On the plain 2 mm shaft of a small DC motor sits the first gear of a servo's reduction, turning at up to 13,500 rpm both ways and carrying 23 mN m at stall. Measured from the end of the motor's nose, the shaft ends at 3.7 mm, a fixed ceiling lies at 4.1 mm, and the mating wheel (75 teeth, module 0.3, 20°, profile shift -0.35, hard-anodised aluminium) occupies 1.7 to 3.1 mm, with its axis 13.2 mm away. The mesh is greased, and 30,000 are wanted each year.

The centre distance fixes the teeth: 2 x 13.2 / 0.3 = 88, less 75, leaves 13. So few teeth at 20° would be undercut, so the profile is shifted by +0.35, which matches the wheel and thickens the roots.

The tooth force is only 23 / 1.95 = 12 N, which brass carries easily, and brass turns and hobs quickly at this size.

The shaft has no flat, so the pinion holds by its press fit alone. The bore is 1.98 mm, sized with a broach to H6, because a few microns decide the grip. From the bore to the tooth roots there is 0.69 mm of metal. The grip is estimated at seven times the stall torque at the loose end of the tolerances, to be confirmed by test.

The pinion is 2.7 mm long, nearly twice the wheel's width. The extra length gives the press its area; it ends flush with the shaft and 1 mm clear of the nose.

CAD program (CadQuery, mm):

```python
"""Motor pinion. z = 0 is its end toward the motor, 1 mm from the end of the nose; MOTOR_PINION_Z counts from the servo's underside."""

import math
import cadquery as cq

BARE = 0.03
module, teeth, shift = 0.3, 13, 0.35
thinned = BARE  # the tooth's share of the backlash
angle = 20  # pressure angle
pitch_r = module * teeth / 2
tip_r = pitch_r + module * (1 + shift)
root_r = pitch_r - module * (1.25 - shift)

MOTOR_PINION_Z = (34.3, 37)
SMALL_CHAMFER = 0.15
MOTOR_SHAFT_D = 2
MOTOR_PRESS = 0.02


def polar(r, angle):
    return r * math.cos(math.radians(angle)), r * math.sin(math.radians(angle))


def height(span):
    return span[1] - span[0]


def half_tooth(r):
    """Half the angle of a tooth at a radius: an involute above the base circle, radial below it."""
    involute = lambda a: math.tan(a) - a
    pressure = math.radians(angle)
    base = pitch_r * math.cos(pressure)
    thickness = module * (math.pi / 2 + 2 * shift * math.tan(pressure)) - thinned
    return math.degrees(thickness / 2 / pitch_r + involute(pressure) - involute(math.acos(base / max(r, base))))


def toothed():
    """The gear's outline, a tooth on the x axis."""
    pitch, outside = 360 / teeth, tip_r + 0.1 * module
    start = pitch_r * math.cos(math.radians(angle))
    radii = [start + (outside - start) * (k / 4) ** 1.5 for k in range(5)]
    at = lambda r, side, k: polar(r, k * pitch + side * half_tooth(r))
    outline = cq.Workplane("XY", origin=(0, 0, -1)).moveTo(*at(root_r, -1, 0))
    for k in range(teeth):
        outline = (
            outline.lineTo(*at(start, -1, k))
            .spline([at(r, -1, k) for r in radii[1:]], includeCurrent=True)
            .lineTo(*at(outside, 1, k))
            .spline([at(r, 1, k) for r in radii[-2::-1]], includeCurrent=True)
            .lineTo(*at(root_r, 1, k))
            .threePointArc(polar(root_r, (k + 0.5) * pitch), at(root_r, -1, k + 1))
        )
    return outline.close()


r, bore, length, c = tip_r, (MOTOR_SHAFT_D - MOTOR_PRESS) / 2, height(MOTOR_PINION_Z), SMALL_CHAMFER
blank = (
    cq.Workplane("XZ")
    .polyline([(bore, c), (bore + c, 0), (r - c, 0), (r, c), (r, length - c), (r - c, length), (bore, length)])
    .close()
    .revolve(360, (0, 0, 0), (0, 1, 0))
)

result = toothed().extrude(length + 2).intersect(blank)
```
